A 17 kg battery pack on a beach crawler is held by two upright bands, and this piece hooks the lower end of a band into a fixed foot so that it comes free without tools. Taking the foot's top face as zero, the foot is 12 mm thick with a 36 × 7 mm round-ended slot through it, and the band, 60 mm wide and 3 mm thick, has two 5.5 mm holes 40 mm apart at 8 mm height. The pack's face lies 6 mm behind the band; a 5 g jolt puts about 210 N outward on each hook, in salt and sand, and 80 are needed a year.

The hook must drop in easily, fill the 6 mm gap and survive many pack changes. I laser-cut it from 6 mm stainless 316, which resists salt and wear in the slot.

It is a flat T. The tongue is 28 mm wide, so it fits between the slot's round ends, and 9 mm long, so it stays inside the 12 mm foot. Its tip corners have 3 mm radii to find the slot. The 54 mm wide shoulders rest on the foot and set the band's height.

Bending at the shoulder is small: 210 × 9 / (28 × 6² / 6) = 11 MPa. Two M5 threads go right through the 6 mm plate, so the band screws on from outside without nuts against the pack.

The part in CadQuery (millimetres):

```python
"""Band tongue."""

import cadquery as cq

TONGUE_T = 6
TONGUE_SCREW = (20, 8)


def make_band_tongue():
    band = (
        cq.Workplane("XY")
        .center(0, 10)
        .rect(54, 20)
        .extrude(TONGUE_T / 2, both=True)
        .edges("|Z and <Y")
        .fillet(1)
        .edges("|Z and >Y")
        .fillet(2)
    )
    tongue = (
        cq.Workplane("XY")
        .center(0, -4.5)
        .rect(28, 9)
        .extrude(TONGUE_T / 2, both=True)
        .edges("|Z and <Y")
        .fillet(3)
    )
    return (
        band.union(tongue)
        .faces(">Z")
        .workplane(origin=(0, 0, 0))
        .pushPoints([(s * TONGUE_SCREW[0], TONGUE_SCREW[1]) for s in (-1, 1)])
        .hole(5)
    )


result = make_band_tongue()
```
